Each side of a painting robot's wrist has a belt drive that must be shut in. One cover should fit both sides: two per robot, 600 a year.

The datum is the cheek's flat face, with the origin on the tilt axis and x toward the elbow. The face is round, radius 49.5, and runs back as a band 84 wide to x = 172. M3 threads, 7 deep, are at (−44, 0), (54, ±35) and (166, ±33). A foam gasket, 2 mm thick, lies on the face and should be squeezed to 1.4 mm all round.

One pulley turns at the origin and one at x = 132 on one side, 90 on the other, each able to shift by 2 mm. They are up to 27 across, and their shafts end 7 mm off the face. The wrist goes into cabinets, so keep the cover low, with nothing that catches. Overspray and water jets hit it. It comes off for belt changes.

Five small screws can't press a foam gasket evenly by torque alone. The cover therefore has a land, 1.4 mm high and 5.5 across, at each screw. It goes down hard on these, and the foam is squeezed by 30 % everywhere.

The plate is 3.5 mm thick and follows the cheek, 0.7 mm inside its edge. Only the belt needs height, so a crown rises over it to 11.2 mm, with a room 7.6 deep. Above the cheek that makes 1.4 + 7.6 = 9.0 mm, which is 2 clear of the shafts' ends. The crown is long enough for the pulley at 132 and slopes down at its rear end, so it slides past an edge. The shape is the same above and below its centre line, so one casting serves both sides.

A356 is sand-cast, which needs no die at 600 a year, then faced underneath round the lands. Countersunk M3 screws leave the outside smooth.

The part in CadQuery (millimetres):

```python
"""Wrist cover. z = 0 is the plate's underside; the cheek's face, on which the lands stand, is at z = -1.4."""

import math
import cadquery as cq

LAND = 1.4
BLEND = 4
CLEARANCE = {3: 3.4, 4: 4.5, 5: 5.5, 6: 6.6, 8: 9, 10: 11}
SUNK_HEAD = {3: (6.72, 1.86, 2)}  # ISO 10642: head, height, key
FORK_R = 49.5
FORK_HIGH = 42
FORK_END = 172
COVER_THICK, CROWN_TOP, CROWN_ROOM, CROWN_R, CROWN_HALF, CROWN_SLOPE, CROWN_END, CROWN_RAMP = 3.5, 11.2, 7.6, 37, 27, 5, 146, 20
COVER_SCREWS, COVER_LAND = [(-44, 0), (54, 35), (54, -35), (166, 33), (166, -33)], 5.5


def wrap(circles, grow=0):
    """The outline of a band laid anticlockwise round circles (x, y, r); a negative r hollows the band."""
    rings = [(x, y, r + grow) for x, y, r in circles]
    normals = [
        math.atan2(v - y, u - x) - math.acos((r - s) / math.hypot(u - x, v - y))
        for (x, y, r), (u, v, s) in zip(rings, rings[1:] + rings[:1])
    ]

    def spot(k, angle):
        x, y, r = rings[k]
        return (x + r * math.cos(angle), y + r * math.sin(angle))

    band = cq.Workplane("XY").moveTo(*spot(0, normals[-1]))
    for k, (_, _, r) in enumerate(rings):
        first, last = normals[k - 1], normals[k]
        sweep = (last - first) % math.tau - (math.tau if r < 0 else 0)
        if k > 0:
            band = band.lineTo(*spot(k, first))
        band = band.threePointArc(spot(k, first + sweep / 2), spot(k, last))
    return band.close().val()


def stack(*levels):
    """A body with straight flanks through (height, outline) levels."""
    wires = [outline.moved(cq.Location((0, 0, z))) for z, outline in levels]
    return cq.Workplane(obj=cq.Solid.makeLoft(wires, True))


def keyhole(r, half, end, corner):
    """A circle at the pivot with a band that runs back from it."""
    waist = math.sqrt((r + 12.3) ** 2 - (half + 12) ** 2)
    return [(0, 0, r), (waist, -half - 12, -12), (end - corner, corner - half, corner), (end - corner, half - corner, corner), (waist, half + 12, -12)]


def crown(inset, end):
    return wrap(keyhole(CROWN_R - inset, CROWN_HALF - inset, end, 12))


COVER_OUTLINE = keyhole(FORK_R - 0.7, FORK_HIGH - 0.7, FORK_END - 0.7, 3)


def wrist_cover_shell():
    cover = stack((0, wrap(COVER_OUTLINE)), (COVER_THICK - 1, wrap(COVER_OUTLINE, -0.1)), (COVER_THICK, wrap(COVER_OUTLINE, -1.1)))
    cover = cover.union(stack((COVER_THICK, crown(0, CROWN_END + CROWN_RAMP)), (CROWN_TOP, crown(CROWN_SLOPE, CROWN_END))))
    cover = cover.faces(">Z").edges().fillet(3)
    rim = cover.faces("|Z").filter(lambda f: abs(f.Center().z - COVER_THICK) < 0.01).val()
    cover = cover.newObject(rim.innerWires()[0].Edges()).fillet(BLEND)
    return cover.cut(stack((-1, crown(4, CROWN_END + 13)), (CROWN_ROOM, crown(CROWN_SLOPE + 4, CROWN_END + 1))))


def make_wrist_cover():
    # the lands round the screws stop the cover over its soft gasket
    lands = cq.Workplane("XY", origin=(0, 0, -LAND)).pushPoints(COVER_SCREWS).circle(COVER_LAND / 2).extrude(LAND)
    return (
        wrist_cover_shell()
        .union(lands)
        .copyWorkplane(cq.Workplane("XY", origin=(0, 0, COVER_THICK)))
        .pushPoints(COVER_SCREWS)
        .cskHole(CLEARANCE[3], SUNK_HEAD[3][0], 90)
    )


result = make_wrist_cover()
```
